In a toy with water hydraulics, a small cylinder swings the animal's tail. This part is its piston and rod in one. Distances run along the cylinder from its cross boss.

- Bore: 6.8 mm at its floor (3.1), opening to about 7.0 mm at the mouth. A collar closes it at 38.3, with a square hole 3.9 mm across flats, standing on its corner.
- Seal: a rubber ring 3 mm long with a 3.9 mm hole, stretched on by hand.
- The tail's crank pin, 3.8 mm across, travels from 63.1 to 81.8 and moves between 0.7 mm below and 1.8 mm above the axis.
- Ears 6 × 2 mm on that pin must pass through the rod's end while the crank is turned aside, and hold it in use. Between crank and ears there are 2.5 mm.
- The tail's hanger stands beside the rod on the ears' side, 2.3 mm from the axis, from about 66 to 76.
- Keep 2 mm or more from floor and collar at both ends of travel.
- A held tail gives 3 bar, or 10.9 N of push.
- 100,000 a year.

From tip to eye the rod is 57.8 mm. With the pin at 63.1 the tip stands at 5.2, 2.1 mm off the floor. With the pin at 81.8 the rear guide stops 2.8 mm short of the collar.

The pin rises and falls while the rod runs straight, so the eye is an upright slot, 4 mm wide and 8.4 mm long. The ears pass it lengthwise when the crank lies level; in use they stand across it and cannot come out. The eye is 2 mm thick in its 2.5 mm gap.

The seal sits in a groove 4 mm across, behind a 5 mm knob that it stretches over. A 6.4 mm flange backs it, and a 6.6 mm guide further along keeps the rod straight in the bore.

The shaft is a cross of 1.4 mm ribs, 4 mm over all, which moulds without sinks and turns little in the collar's square hole. In ABS, over the 46 mm from guide to eye, it would buckle at about 75 N, against 10.9 N. The parting runs along the axis. The shaft passes the hanger with 0.3 mm to spare, and its end slopes on that side so as not to catch.

The part in build123d (millimetres):

```python
"""Tail rod."""

from functools import cache
from math import acos, atan2, cos, degrees, hypot, radians, sin
from build123d import *

def polar(length, angle, start=(0, 0)):
    return start[0] + length * cos(radians(angle)), start[1] + length * sin(radians(angle))


def bearing(a, b):
    return degrees(atan2(b[1] - a[1], b[0] - a[0]))


def apart(a, b):
    return hypot(b[0] - a[0], b[1] - a[1])


def knee(a, from_a, b, from_b, way):
    """The point at two given distances from a and b; way 1: left of the line from a to b."""
    span = apart(a, b)
    return polar(from_a, bearing(a, b) + way * degrees(acos((from_a**2 + span**2 - from_b**2) / (2 * from_a * span))), a)


HOLE = 4
BAR = 4
BAR_R = 3.3
DRAFT = 1
EDGE = 0.35
PLAY = 0.1
THROW = 5
ORIGIN = (0, 0)
LEVER_AT = (16.4, -10.5)
PUMP_AT, TAIL_CYLINDER_AT = (-28, -34.2), (-28.5, -20.8)
LINK_LONG = 16
LEVER_PIN = (-14.5, -0.5)
LEVER_FORK = (-1.8, -28.3)
BORE_FLOOR = 3.1
BARREL_END = 38.2
ROD_D, ROD_FLANGE, PUMP_ROD_LONG = 4, 6.4, 38.5
PUMP_GUIDE, GUIDE_LONG = 13, 1.2
TAIL_GUIDE, NOZZLE_PUSH = 10.3, 0.8  # closing the filled water circuit pushes this piston off its floor by so much
SEAL_LONG = 3
SEAL_FROM = 1.2
SEAL_NECK = 4
SEAL_KNOB = 5
TAIL_AT = (44.2, -39)
TAIL_CRANK, TAIL_CRANK_ANGLE, TAIL_ROD_SLOT = 20, 64, (-2.3, 2.1)
PUMP_ANGLE = 82


def belt(nodes):
    """The outline round corners (x, y) and circles (x, y, radius), counter-clockwise."""
    nodes = [(n[:2], n[2] if len(n) > 2 else 0) for n in nodes]
    runs = []
    for (a, ra), (b, rb) in zip(nodes, nodes[1:] + nodes[:1]):
        out = bearing(a, b) - degrees(acos((ra - rb) / apart(a, b)))
        runs.append((polar(ra, out, a), polar(rb, out, b), out, b, rb))
    edges = []
    for (start, end, out, centre, r), (onward, _, next_out, _, _) in zip(runs, runs[1:] + runs[:1]):
        edges.append(Edge.make_line(start, end))
        if r:
            edges.append(Edge.make_three_point_arc(end, polar(r, out + (next_out - out) % 360 / 2, centre), onward))
    face = Face(Wire(edges))
    return face if face.normal_at().Z > 0 else -face


def disc(at, d):
    return Face(Wire.make_circle(d / 2)).translate((*at, 0))


def oblong(at, wide, high, turn=0):
    return Face.make_rect(wide, high).rotate(Axis.Z, turn).translate((*at, 0))


def strip(a, b, wide):
    return belt([(*a, wide / 2), (*b, wide / 2)])


def drawn(face, start, end, edge=0, draft=DRAFT):
    """A face extruded from one level to another; it narrows by its draft, and its far edge may be rounded."""
    high = abs(end - start)
    solid = Solid.extrude_taper(face, (0, 0, high), draft) if draft else Solid.extrude(face, (0, 0, high))
    if edge:
        solid = solid.fillet(edge, solid.faces().sort_by(Axis.Z)[-1].outer_wire().edges())
    return (solid if end > start else solid.mirror(Plane.XY)).translate((0, 0, start))


def pad(face, start, end, edge=0, draft=DRAFT, on=Plane.XY):
    add(on * drawn(face, start, end, edge, draft))


def pocket(face, mouth, floor, draft=DRAFT, on=Plane.XY):
    add(on * drawn(face, mouth, floor, 0, draft), mode=Mode.SUBTRACT)


def turned(profile, at=ORIGIN):
    """(radius, level) points revolved about the upright through a place."""
    return Solid.revolve(Face(Wire.make_polygon([(r, 0, z) for r, z in profile])), 360, Axis.Z).translate((*at, 0))


ALONG_X = Plane(origin=(0, 0, 0), x_dir=(0, 1, 0), z_dir=(1, 0, 0))  # places are (y, z), levels x
ALONG_Y = Plane(origin=(0, 0, 0), x_dir=(0, 0, 1), z_dir=(0, 1, 0))  # places are (z, x), levels y


def piston(long, guide):
    """A ribbed rod along X from its tip, with the seal's groove and two guide flanges."""
    seat, r = SEAL_FROM + SEAL_LONG, ROD_FLANGE / 2
    add(ALONG_X * turned([(0, 0), (SEAL_NECK / 2 - 0.3, 0), (SEAL_KNOB / 2, SEAL_FROM - 0.3), (SEAL_KNOB / 2, SEAL_FROM), (SEAL_NECK / 2, SEAL_FROM),
        (SEAL_NECK / 2, seat), (r, seat), (r, seat + 1.2), (0, seat + 1.2)]))
    pad(disc(ORIGIN, ROD_FLANGE + 0.2), guide, guide + GUIDE_LONG, draft=0, on=ALONG_X)
    cross = (oblong(ORIGIN, ROD_D + 1, 1.4) + oblong(ORIGIN, 1.4, ROD_D + 1)) & disc(ORIGIN, ROD_D)
    pad(cross.face(), seat, long, draft=0, on=ALONG_X)


TAIL_PIN = polar(TAIL_CRANK, TAIL_CRANK_ANGLE, TAIL_AT)


@cache
def make_tail_rod():
    """Its flat eye lies between the tail crank and the ears of its pin"""
    long = TAIL_PIN[0] - TAIL_CYLINDER_AT[0] - TAIL_PISTON
    low, high = ((long, y) for y in TAIL_ROD_SLOT)
    heel = long - BAR_R - 0.2
    with BuildPart() as rod:
        piston(heel, TAIL_GUIDE)
        pocket(belt([(0, heel + 0.1), (BAR / 2 + 0.1, heel + 0.1), (BAR / 2 + 0.1, heel - 6)]), -BAR, BAR, 0, ALONG_Y)  # leads it past the hanger
        pad(strip(low, high, 2 * BAR_R), 0, -BAR / 2, EDGE)
        pad(belt([(heel - 4, -1.6), (heel + 1, -2.4), (heel + 1, 2.4), (heel - 4, 1.6)]), 0, 0.2 - BAR / 2)
        pocket(strip(low, high, HOLE), -BAR / 2, 0, 0)
    return rod.part


PUMP_PIN = polar(THROW, PUMP_ANGLE)
LINK_PIN = knee(PUMP_PIN, LINK_LONG, LEVER_AT, hypot(*LEVER_PIN), -1)
LEVER_TURN = bearing(LEVER_AT, LINK_PIN) - bearing(ORIGIN, LEVER_PIN)
PUMP_HEAD = polar(hypot(*LEVER_FORK), bearing(ORIGIN, LEVER_FORK) + LEVER_TURN, LEVER_AT)
PUMP_PISTON = apart(PUMP_AT, PUMP_HEAD) - PUMP_ROD_LONG
PUMP_FULL = BARREL_END + PLAY - PUMP_GUIDE - GUIDE_LONG
TAIL_PISTON = BORE_FLOOR + NOZZLE_PUSH + PUMP_FULL - PUMP_PISTON

result = make_tail_rod()
```
